The lid of a wafer coater has a dispense port that is closed most of the time. We need something to close it that an operator in gloves can take out and put back without tools.

The port is a steel bush with an M10 × 1.5 thread right through it, 13.5 mm long. Its top is a flat flange, 30 mm across. A wafer spins directly below, so nothing may hang out of the bush's lower end, where drops could gather and fall. Solvent vapour reaches the underside, and there is no pressure to hold. It should be easy to spot on a silver lid. Make it for 60 machines a year, one each.

An acetal screw plug suits this: it stands solvent vapour, runs in a steel thread without galling and can be had in red. It is turned from bar, in one piece.

The head is 17 mm across and 13 mm high, with a knurl, which gives gloved fingers enough to hold. Its flat underside seats on the bush's flange and closes the port, so no separate seal is needed without pressure.

Under the head the screw is 12 mm long. It ends 1.5 mm inside the bush, so nothing hangs over the wafer. The first 2.5 mm are a neck of 7.8 mm, thinner than the thread's root. Without it the thread would run out before the head and keep it off the flange. A 1 mm chamfer at the tip helps the thread start.

The part in CadQuery (millimetres):

```python
"""Port plug."""

import cadquery as cq

PLUG_D, PLUG_H, PORT_THREAD = 17, 13, 10
PLUG_L, PLUG_NECK_D, PLUG_NECK_W = 12, 7.8, 2.5

screw, neck = PORT_THREAD / 2, PLUG_NECK_D / 2

# threaded below the neck, knurled above it
result = (
    cq.Workplane("XZ")
    .polyline([(0, -PLUG_L), (screw - 1, -PLUG_L), (screw, 1 - PLUG_L), (screw, -PLUG_NECK_W), (neck, -PLUG_NECK_W),
               (neck, 0), (PLUG_D / 2, 0), (PLUG_D / 2, PLUG_H), (0, PLUG_H)])
    .close()
    .revolve(360, (0, 0), (0, 1))
    .faces(">Z")
    .edges()
    .fillet(1.5)
)
```
